The upper roller bearing of a wafer grinder's motor spindle, 50 × 90 × 20 mm, needs a carrier that also closes the motor housing, 40 times a year. From the housing's top face and the spindle's axis: the housing has a 180 mm bore and six M8 threads evenly spaced on a 200 mm circle, the nearest 30° from each water fitting, the bearing sits from 4 to 24 mm up over a 60 mm shaft, two water fittings, 16 mm across corners, stand opposite each other at 100 mm radius, the motor's leads rise at 73 mm radius midway between them into an M20 × 1.5 gland, and a lid with a 6 mm spigot and four M5 screws on a 103 mm circle closes the bearing. The bearing carries (500 N × 153 mm + 117 N × 141 mm) / 366 mm = 0.25 kN, is greased for life and may warm by 20 K, and the finished spindle must pass a 220 mm bore.

A load of 0.25 kN is nothing for this bearing; what counts is that it runs true to the housing. The bearing's seat and the 180 mm spigot are therefore ground in one holding.

The seat is 0.01 mm tighter than the ring. In aluminium, 20 K would open it by about 0.02 mm more than the ring grows, and the ring would come loose. C45 grows almost as the ring does.

Below the bearing is a grease room 4 mm high. Its floor stands 0.3 mm off the shaft and keeps the grease from the motor without touching.

At 219 mm the cap passes the 220 mm bore. Its 30 mm height holds the bearing and the lid's 6 mm spigot. Two notches of 9.5 mm radius clear the water fittings, the six M8 heads are sunk, and the leads leave through a threaded hole.

It is turned from bar. Nickel protects all but the fits.

CAD program (CadQuery, mm):

```python
"""Top cap."""

import cadquery as cq

WHEEL_Z = 1025
WHEEL_H = 26
FLANGE_H = 24
CAP_H = 36
NOSE_H = 100
SEGMENT_H = 5
FLANGE_Z = WHEEL_Z + SEGMENT_H + WHEEL_H
SHAFT_Z = FLANGE_Z + FLANGE_H
NOSE_Z = SHAFT_Z + 2 + CAP_H
HEAD_Z = NOSE_Z + NOSE_H
HEAD_H = 300
HUB_SPIGOT = 60
HOUSING_CIRCLE = 200
LID_CIRCLE = 103
REAR_BEARING = (50, 90, 20, 10, 16)
SEAT_FIT = 0.015
RING_FIT = 0.01
ROTOR_FIT = 0.06
PAIR_SEAT = 0.004
ROTOR_STEP = 0.5
SPIGOT_FIT = 0.02
WHEEL_SHAFT = [(HUB_SPIGOT - SPIGOT_FIT, 8, 2), (125, 38, 0), (106, 6, 2), (90 + PAIR_SEAT, 85, 2), (90, 19, 4), (84, 57, 2),
               (70 + ROTOR_FIT, 80, 2), (70 - ROTOR_STEP + ROTOR_FIT, 82, 2), (60, 75, 2), (50 + SEAT_FIT, 20.5, 2), (50, 15.5, 3)]  # with the width of each undercut
HOUSING_D = 220
JACKET_D = 180
SPIGOT_H = 8
REAR_Z = SHAFT_Z + sum(step[1] for step in WHEEL_SHAFT[1:9])
TOP_CAP_H = 30
LEAD_AT = (0, 73)
FITTING_NOTCH = 19
GREASE_ROOM, GREASE_FLOOR = 4, WHEEL_SHAFT[8][0] + 0.6  # under the roller bearing; its floor stands 0.3 off the shaft, and keeps the grease from the motor
PITCH = {3: 0.5, 4: 0.7, 5: 0.8, 6: 1, 8: 1.25, 10: 1.5, 12: 1.75, 16: 2, 20: 2.5}  # ISO 261
CLEAR = {3: 3.4, 4: 4.5, 5: 5.5, 6: 6.6, 8: 9, 10: 11, 12: 13.5, 16: 17.5}  # ISO 273
COUNTERBORE = {3: 6.5, 4: 8, 5: 10, 6: 11, 8: 15, 10: 18, 12: 20, 16: 26}  # DIN 974
M20_FINE = (20, 1.5)


def turned(points):
    """A round about Z from its half section."""
    return cq.Workplane("XZ").polyline(points).close().revolve(360, (0, 0, 0), (0, 1, 0))


def stepped(steps, start=0, lead=0):
    """A stepped round; lead chamfers both ends, and flares them if it is negative."""
    points, z = [], start
    for diameter, length in steps:
        points += [(diameter / 2, z), (diameter / 2, z + length)]
        z += length
    if lead:
        low, high = points[0][0], points[-1][0]
        points = [(low - lead, start), (low, start + abs(lead)), *points[1:-1], (high, z - abs(lead)), (high - lead, z)]
    return turned([(0, start), *points, (0, z)])


def tap_drill(diameter, depth):
    """The core of a blind thread, down from the origin; it ends in the drill's point."""
    return turned([(0, 0), (diameter / 2, 0), (diameter / 2, -depth), (0, -depth - 0.3 * diameter)]).val()


seat = REAR_Z - HEAD_Z - HEAD_H
top = cq.Workplane("XY", origin=(0, 0, TOP_CAP_H))

cap = stepped([(JACKET_D - SPIGOT_FIT, SPIGOT_H), (HOUSING_D - 1, TOP_CAP_H)], -SPIGOT_H, lead=1)
bores = [(GREASE_FLOOR, SPIGOT_H + seat - GREASE_ROOM), (REAR_BEARING[1] - 9, GREASE_ROOM), (REAR_BEARING[1] - RING_FIT, TOP_CAP_H - seat)]
cap = cap.cut(stepped(bores, -SPIGOT_H, lead=-1))

# housing screws
cap = (
    cap.copyWorkplane(top)
    .polarArray(HOUSING_CIRCLE / 2, 30, 360, 6)
    .cboreHole(CLEAR[8], COUNTERBORE[8], 9, TOP_CAP_H)
)

# M5 threads for the lid; the core hole goes three pitches deeper
core = tap_drill(5 - PITCH[5], 10 + 3 * PITCH[5])
cap = cap.copyWorkplane(top).polarArray(LID_CIRCLE / 2, 45, 360, 4).hole(5, 10)
cap = (
    cap.copyWorkplane(top)
    .polarArray(LID_CIRCLE / 2, 45, 360, 4)
    .cutEach(lambda loc: core.moved(loc), True)
)

# thread for the lead, its core right through
major, pitch = M20_FINE
cap = cap.copyWorkplane(top).pushPoints([LEAD_AT]).hole(major, 12)
cap = cap.copyWorkplane(top).pushPoints([LEAD_AT]).hole(major - pitch)

# notches for the water fittings
notches = (
    cq.Workplane("XY")
    .rarray(HOUSING_CIRCLE + FITTING_NOTCH, 1, 2, 1)
    .slot2D(2 * FITTING_NOTCH, FITTING_NOTCH)
    .extrude(TOP_CAP_H)
)
result = cap.cut(notches)
```
